- Hinge pin and clamp screw at one side of a tilting mirror.
- Datum: the face of the hand knob's collar; distances run inward.
- The knob is zinc, cast round the stud's outer end. Outside the datum it has an 11 mm neck, then a 12 mm ball centred 9 mm out.
- A rubber washer with a 6 mm bore fits snugly near the collar.
- Wooden post: 6.5 mm hole from 5.6 to 39.1 mm.
- M6 nut, 10 mm long, from 64.1 to 74.1 mm, in a blind hole that ends at 76.6 mm.
- The clamp can tighten by a further 1.1 mm.
- Loads: 2 N m from the knob, about 1,050 N of pull, and a 60 N sideways knock 29.5 mm outside the collar.
- Hidden in use. 40,000 a year.

At 40,000 a year a headed pin with a rolled thread wastes no steel, so I choose cold-heading steel C10C, blackened.

The length is tight: 75 mm takes the tip 0.9 mm past the nut, and after 1.1 mm more tightening it is still 0.5 mm short of the hole's end. Only the last 20 mm are threaded, so a smooth 6 mm shank bears in the post.

In the knob sits a small hexagon, 7 mm across flats and 4 mm high, starting 6 mm outside the collar's face. It carries the torque, and its underside bears on 14 mm² of zinc, or about 75 MPa at full pull. It is small enough to leave some 1.5 mm of zinc round its corners.

The pull gives 52 MPa in the thread. The knock bends the shank at the mouth of the post's hole: 60 × 35 / 21 ≈ 100 MPa.

The model, in CadQuery:

```python
"""Pivot stud. Its hexagon lies in the knob's ball and carries the torque; z = 0 is the collar's face and +z runs outward, so the brief's inward distances are -z."""

import math

import cadquery as cq

M6 = 6
PITCH = 1
STUD_L = 75
STUD_NECK = 6
STUD_HEX = 7
STUD_HEX_H = 4
STUD_EDGE_R = 0.3

shank = (
    cq.Workplane("XY", origin=(0, 0, -STUD_L))
    .circle(M6 / 2)
    .extrude(STUD_L + STUD_NECK)
    .faces("<Z")
    .edges()
    .chamfer(0.6 * PITCH)
)

hexagon = (
    cq.Workplane("XY", origin=(0, 0, STUD_NECK))
    .polygon(6, STUD_HEX / math.cos(math.pi / 6))
    .extrude(STUD_HEX_H)
    .edges()
    .fillet(STUD_EDGE_R)
)

result = shank.union(hexagon)
```
